The swinging arm of a saw sled's length stop needs a bearing that stays put while the arm turns through 150°. Two per sled, so 1,000 a year.

Along the axis, from the end of an aluminium block:
- The arm, 12.8 thick with a reamed 10 mm bore, runs from 2 to 14.8.
- Next come a 0.5 thrust ring (bore 8) and a wave washer (bore 8.2) that works at 0.8 high.
- Then a 0.5 shim (bore 6.1) and the head of an M6 screw, tightened to 4 Nm into the block. The shim must be clamped hard, the arm must not be.

The block's end leaves room for 19 mm diameter round the axis. The work pushes the arm toward the block with 100 N, up to 99 mm off the axis. The arm may tilt no more than 0.15°. Dust gets in; no oil.

The screw must clamp the sleeve and leave the arm free, so length is the main size: 14.8 + 0.5 + 0.8 = 16.1 mm. That sets the wave washer's working height without any adjustment.

It is turned from free-cutting steel 11SMnPb30 and blackened. A 2 mm flange, 18 mm wide, spaces the arm from the block and takes the push. At 4 Nm the screw pulls with about 4000/(0.2 x 6) = 3,300 N; round the flange's rim that resists 30 Nm of tipping, against 9.9 from the work.

The journal is 10 g6, 9.986 to 9.995 mm after blackening, and 12.5 long. A bore reamed to H7 may reach 10.015 mm, which leaves at most 0.029 mm of play, or 0.13° of tilt, within the 0.15° allowed. A 9.97 mm journal would limit tilt to 0.14° only if both were exactly to size; in a 10.015 mm bore the arm would tilt 0.21°. The model has the journal at 9.99 mm, the middle of its limits. The arm's designer is asked for a bore that measures 10 H7 after anodising, which narrows it by about 0.01 mm: a bore reamed to 10.000 before it would end at 9.99 and jam on a 9.995 journal. The journal ends 0.3 mm inside the arm, so the thrust ring bears on the arm. Beyond it a 7.9 mm neck carries the two washers. With the 6.2 mm bore the neck has 18.8 mm² of steel, at about 175 MPa under the screw's pull.

The model, in FreeCAD:

```python
"""Pivot sleeve."""

import FreeCAD as App
import Part
from FreeCAD import Vector

PIVOT_BORE = 10
ARM_T = 12.8
FLANGE_D, FLANGE_T = 18, 2  # the pivot screw clamps a flanged sleeve to the block
JOURNAL_D, JOURNAL_L, NECK_D, SLEEVE_BORE = PIVOT_BORE - 0.01, ARM_T - 0.3, 7.9, 6.2  # the journal is 10 g6, drawn at the middle of its limits
SHIM_T = 0.5
WAVE_GAP = 0.8
ARM_FACE = FLANGE_T + ARM_T
SLEEVE_L = ARM_FACE + SHIM_T + WAVE_GAP

flange = Part.makeCylinder(FLANGE_D / 2, FLANGE_T)
journal = Part.makeCylinder(JOURNAL_D / 2, JOURNAL_L, Vector(0, 0, FLANGE_T))
neck = Part.makeCylinder(NECK_D / 2, SLEEVE_L - FLANGE_T - JOURNAL_L, Vector(0, 0, FLANGE_T + JOURNAL_L))
bore = Part.makeCylinder(SLEEVE_BORE / 2, SLEEVE_L + 2, Vector(0, 0, -1))

result = flange.multiFuse([journal, neck]).cut(bore).removeSplitter()
Part.show(result)
```
